This rod enters a test cartridge, pushes a sliding chamber inside it, brings it air, and draws it back. Positions are measured back from the bottom of the chamber's socket, where the rod's tip pushes.

- Socket: 7.4 mm bore, 5.4 mm deep, with a lead-in at its mouth. The joint must hold −60 to +100 kPa.
- Two plastic fingers close to 5.5 mm across, between 6.0 and 7.3 back, and pull the chamber home.
- A carriage with a reamed 8 mm bore holds the rod from 77 to 103 back, by an M4 set screw at 90.
- An air elbow with an M5 thread, 4 mm long, joins at the rear end.

Force is 50 N, 70 N at peak; stroke 73 mm. Disinfectant may reach it. 700 a year.

Air has to go through the rod, so I start from ground stainless tube with a 3 mm bore and turn only its ends. The ground outside, 7.97 mm, fits the carriage's bore as it is.

The rod is 103 mm long. Its nose is 7.2 mm across for 8 mm, to enter the socket with 0.1 mm all round. A groove of 5 mm diameter and 2 mm width takes a 5 × 1.5 mm O-ring; the socket leaves it 1.2 mm, a squeeze of 20 %. Behind it, a second groove of 5.5 mm diameter, from 5.5 to 8 mm back, lets the fingers drop in and pull.

The O-ring groove leaves a wall of 1 mm, the weakest place. 70 N on its 12.6 mm² is under 6 MPa.

An M5 thread in the rear end takes the elbow. The tip has a 0.5 mm chamfer to find the socket.

The model, in CadQuery:

```python
"""Push rod. Its rear end lies on z = 0 and its tip on z = 103, so a place's z is 103 less its distance back in the brief."""

import math
import cadquery as cq

PUSH_D, PUSH_BORE, PUSH_L, NOSE_D, NOSE_L = 8, 3, 103, 7.2, 8
NOSE_GROOVES = {"catch": (5.5, PUSH_L - NOSE_L, PUSH_L - 5.5), "O-ring": (5, PUSH_L - 3.5, PUSH_L - 1.5)}  # diameter, from, to; the ring has silicone grease
PITCH = {2: 0.4, 2.5: 0.45, 3: 0.5, 4: 0.7, 5: 0.8, 10: 1.5}


def turned(profile):
    """Revolves a list of (radius, z) about z."""
    return cq.Workplane("XZ").polyline(profile).close().revolve(360, (0, 0), (0, 1))


def tapped(d, depth):
    """A blind thread up from z = 0, with its core hole two pitches deeper and the point of a 118 degree drill."""
    core_r = (d - PITCH[d]) / 2
    core_depth = depth + 2 * PITCH[d]
    point = core_r * math.tan(math.radians(31))
    return turned([(0, 0), (d / 2, 0), (d / 2, depth), (core_r, depth), (core_r, core_depth), (0, core_depth + point)])


PUSH_R = PUSH_D / 2 - 0.015
PUSH_PROFILE = [(PUSH_BORE / 2, 0), (PUSH_R - 0.3, 0), (PUSH_R, 0.3), (PUSH_R, PUSH_L - NOSE_L), (NOSE_D / 2, PUSH_L - NOSE_L),
                (NOSE_D / 2, PUSH_L - 0.5), (NOSE_D / 2 - 0.5, PUSH_L), (PUSH_BORE / 2, PUSH_L)]


def ring(outer, inner, z0, z1):
    return cq.Workplane("XY", origin=(0, 0, z0)).circle(outer / 2).circle(inner / 2).extrude(z1 - z0)


rod = turned(PUSH_PROFILE)
for d, z0, z1 in NOSE_GROOVES.values():
    rod = rod.cut(ring(PUSH_D + 1, d, z0, z1))
rod = rod.cut(tapped(5, 5))

result = rod
```
